Lower half of a gripper's case, which swings on the wrist. Datum: wrist axis along y, x toward the fingertips, split face z 0, mm. Ten a year.
- Wrist hub: 53 across, |y| below 10; bearings 30 × 37 × 4 from |y| 10.5.
- Wrist drive: disc 28 across, flats 22 apart, y −32.2 to −27.9; 2.7 N m.
- Finger axis at x 55: bearing 17 × 23 × 4, z −6 to −10; gear wheels 29.6 across between z ±6. A finger turns below z −11.5.
- Two motors 12 × 10 × 28, faces at x 47.5: (y −19, z 3.5) and (y 19, z −3.5). Each worm runs in bearings 8 × 2.5 at x 47.7 and 10 × 4 at x 63; thrust 160 N both ways.
- Upper half: M2.5 threads at (−20, ±30.5), (36.5, 8), (76, ±10); 3 mm dowels at (21.5, −30.5), (76, 0).
- Motor leads need ways inside.
- Inside the drum: the hub's sleeve, 27 across, reaches y −27.5; the wrist motor, 22 across, reaches y 35, and the finger motors' leads are coiled round it. A cap 33 across closes each end at |y| 37; its rim, 31 across, is held from |y| 32.5 to 34.

Inside there is hardly a plain wall: motor beds, worm troughs, wheel room and lead ways all run into each other. Sintered PA12 gives them in one go and keeps the weight at the arm's far end low. It isn't exact enough for bearings, though. So the split face, the dowel holes, the flats for the wrist drive and all bearing seats are machined afterwards.

The outside is half a 53 mm drum, 74 long, running into a link 60 wide with a round nose. Its underside lies at z −11, which leaves the finger 0.5 mm. Under the finger bearing the floor is 1 mm.

The worms' thrust of 160 N must not reach the motors. The 10 mm bearing therefore sits in a pocket exactly 4 mm long, with a wall at each end and relieved corners. The motors themselves lie with 0.25 mm of play and float on their shafts.

Five screws come from below, with their heads sunk.

CAD program (CadQuery, mm):

```python
"""Lower shell."""

import cadquery as cq

CLEAR = {2: 2.4, 2.5: 2.9, 3: 3.4, 4: 4.5, 5: 5.5, 6: 6.6}
FEED_BEARING = (5, 8, 2.5)
LEAD_IN = 0.4
DRUM_D = 53
DRUM_HALF = 37
DRUM_EDGE = 5
HUB_HALF = 10
DRUM_CAP_D = 33
DRUM_BEARING, DRUM_MOTOR_Y, SLEEVE, FLANGE, FLANGE_Y = (30, 37, 4), -25, (27, 2.5), (28, 22, 4.3), -35
COIL_ROOM = (39, 27.5)
LINK_HALF, LINK_T, FINGER_X = 30, 22, 55
SHELL_SCREWS = [(-20, -30.5), (-20, 30.5), (36.5, 8), (76, -10), (76, 10)]
SHELL_PINS, SHELL_PIN = [(21.5, -30.5), (76, 0)], (3, 10)
HAND_MODULE = 0.8
HAND_WORM_D = 10
HAND_TEETH = 35
HAND_Z = 3.5
HAND_CENTRES = (HAND_WORM_D + HAND_MODULE * HAND_TEETH) / 2
HAND_MOTOR, HAND_MOTOR_X, HAND_WORM_ENDS, TIP_BEARING, FINGER_BEARING = (12, 10, 28), 47.5, (-4.5, 8), (3, 10, 4), (17, 23, 4)
WORM_ROOM = 12.4
NUT_ROOM = 6.6
POCKET_RELIEF = 2.2
SIDES = (1, -1)

SPIGOT_END = HUB_HALF + 0.5 + DRUM_BEARING[2]
SLEEVE_END = DRUM_MOTOR_Y - SLEEVE[1]
FLANGE_L = SLEEVE_END - 0.4 - FLANGE_Y
FLANGE_BOSS = FLANGE_L - FLANGE[2]
FINGER_SEAT_D, WHEEL_ROOM = FINGER_BEARING[1] - 0.04, LINK_T / 2 - 1 - FINGER_BEARING[2]
WORM_TIP_X = FINGER_X + HAND_WORM_ENDS[1]
SLEEVE_ROOM, FLAT_X, FLAT_ENDS = SLEEVE[0] + 2, FLANGE[1] / 2 + 0.05, (FLANGE_Y + FLANGE_BOSS - 0.1, SLEEVE_END - 0.2)  # two flats take the drive flange


def across(d, y0, y1):
    """A cylinder on the drum's axis, from y0 to y1."""
    return cq.Workplane("XZ", origin=(0, y0, 0)).circle(d / 2).extrude(y0 - y1)


def block(x0, x1, y0, y1, z0, z1):
    return (
        cq.Workplane("XY", origin=((x0 + x1) / 2, (y0 + y1) / 2, z0))
        .rect(abs(x1 - x0), abs(y1 - y0))
        .extrude(z1 - z0)
    )


top, gap, tip = LINK_T / 2, HUB_HALF + 0.5, WORM_TIP_X
width, height, length = HAND_MOTOR

link = (
    cq.Workplane("XY", origin=(0, 0, -top))
    .moveTo(0, -LINK_HALF)
    .lineTo(FINGER_X, -LINK_HALF)
    .threePointArc((FINGER_X + LINK_HALF, 0), (FINGER_X, LINK_HALF))
    .lineTo(0, LINK_HALF)
    .close()
    .extrude(LINK_T)
    .faces("|Z")
    .edges("not <X")
    .fillet(3)
)
shell = (
    across(DRUM_D, -DRUM_HALF, DRUM_HALF)
    .edges("%CIRCLE")
    .fillet(DRUM_EDGE)
    .union(link)
    .intersect(block(-DRUM_D, 2 * DRUM_D, -DRUM_D, DRUM_D, -DRUM_D, 0))
    .cut(across(DRUM_D + 3, -gap, gap))
)

for side in SIDES:
    shell = (
        shell.cut(across(DRUM_BEARING[1], side * gap, side * SPIGOT_END))
        .cut(across(DRUM_BEARING[1] - 3, side * SPIGOT_END, side * (SPIGOT_END + 1)))
        .cut(across(31.3, side * (DRUM_HALF - 4.7), side * (DRUM_HALF - 2.9)))
        .cut(across(27.3, SPIGOT_END if side > 0 else FLANGE_Y + FLANGE_BOSS, side * DRUM_HALF))
        .cut(across(DRUM_CAP_D + 0.3, side * (DRUM_HALF - 1.5), side * DRUM_HALF))
    )
    y, z = -side * HAND_CENTRES, side * HAND_Z
    shell = shell.cut(
        block(HAND_MOTOR_X - length - 0.3, HAND_MOTOR_X, y - width / 2 - 0.25, y + width / 2 + 0.25, z - height / 2 - 0.25, z + height / 2 + 0.25)
    )  # the motor floats on its shaft
    shell = shell.cut(
        block(HAND_MOTOR_X - 3.5, HAND_MOTOR_X, y / 2, y, side * WHEEL_ROOM, z - side * (height / 2 + 0.25))
    )  # its pocket opens squarely into the wheels' room

    # The pockets for the worm's bearings, as they are milled into the split face.
    # The tip bearing's has a wall at each end, and relieved corners.
    r = TIP_BEARING[1] / 2
    depth = r - side * HAND_Z
    relief = (
        cq.Workplane("XY")
        .pushPoints([(tip + TIP_BEARING[2] / 2, y + s * (r - POCKET_RELIEF / 2)) for s in SIDES])
        .slot2D(TIP_BEARING[2] + POCKET_RELIEF, POCKET_RELIEF)
        .extrude(-depth)
    )
    neck = FEED_BEARING[1] / 2
    shell = (
        shell.cut(block(tip, tip + TIP_BEARING[2], y - r, y + r, -depth, 0))
        .cut(relief)
        .cut(block(HAND_MOTOR_X - 0.5, FINGER_X + HAND_WORM_ENDS[0], y - neck, y + neck, side * HAND_Z - neck, 0))
    )

for x0, x1, d in ((FINGER_X + HAND_WORM_ENDS[0] - 0.3, tip - 3, WORM_ROOM), (tip - 3, tip + TIP_BEARING[2] + 3.6, NUT_ROOM)):
    rod = cq.Workplane("YZ", origin=(x0, -HAND_CENTRES, HAND_Z)).circle(d / 2).extrude(x1 - x0)
    cradle = (
        cq.Workplane("YZ", origin=(x0, HAND_CENTRES, 0))
        .moveTo(-d / 2, 1)
        .lineTo(-d / 2, -HAND_Z)
        .threePointArc((0, -HAND_Z - d / 2), (d / 2, -HAND_Z))
        .lineTo(d / 2, 1)
        .close()
        .extrude(x1 - x0)
    )
    shell = shell.cut(rod).cut(cradle)

flats = across(SLEEVE_ROOM, *FLAT_ENDS).intersect(
    block(-FLAT_X, FLAT_X, -DRUM_HALF, 0, -SLEEVE_ROOM, SLEEVE_ROOM)
)
shell = (
    shell.cut(across(SLEEVE_ROOM, -SPIGOT_END, FLAT_ENDS[1]))
    .cut(flats)
    .cut(across(COIL_ROOM[0], SPIGOT_END + 1, COIL_ROOM[1]))
    .cut(block(10, 20, 15.5, 26, -HAND_Z - height / 2 - 0.25, 6.5))  # way for the finger motors' leads
)

for d, z in (
    (HAND_MODULE * (HAND_TEETH + 2) + 1, WHEEL_ROOM),
    (FINGER_SEAT_D, top - 1),
    (FINGER_BEARING[1] - 2.4, top),
):
    shell = shell.cut(cq.Workplane("XY").center(FINGER_X, 0).circle(d / 2).extrude(z, both=True))

shell = (
    shell.copyWorkplane(cq.Workplane("XY"))
    .pushPoints(SHELL_PINS)
    .cskHole(SHELL_PIN[0] + 0.02, SHELL_PIN[0] + 2 * LEAD_IN, 90, depth=SHELL_PIN[1] / 2 + 0.5)
)

screws = cq.Workplane("XY").pushPoints(SHELL_SCREWS).circle(CLEAR[2.5] / 2).extrude(-DRUM_D / 2)
heads = cq.Workplane("XY", origin=(0, 0, -6)).pushPoints(SHELL_SCREWS).circle(5 / 2).extrude(6 - DRUM_D / 2)
shell = shell.cut(screws).cut(heads)

result = shell
```
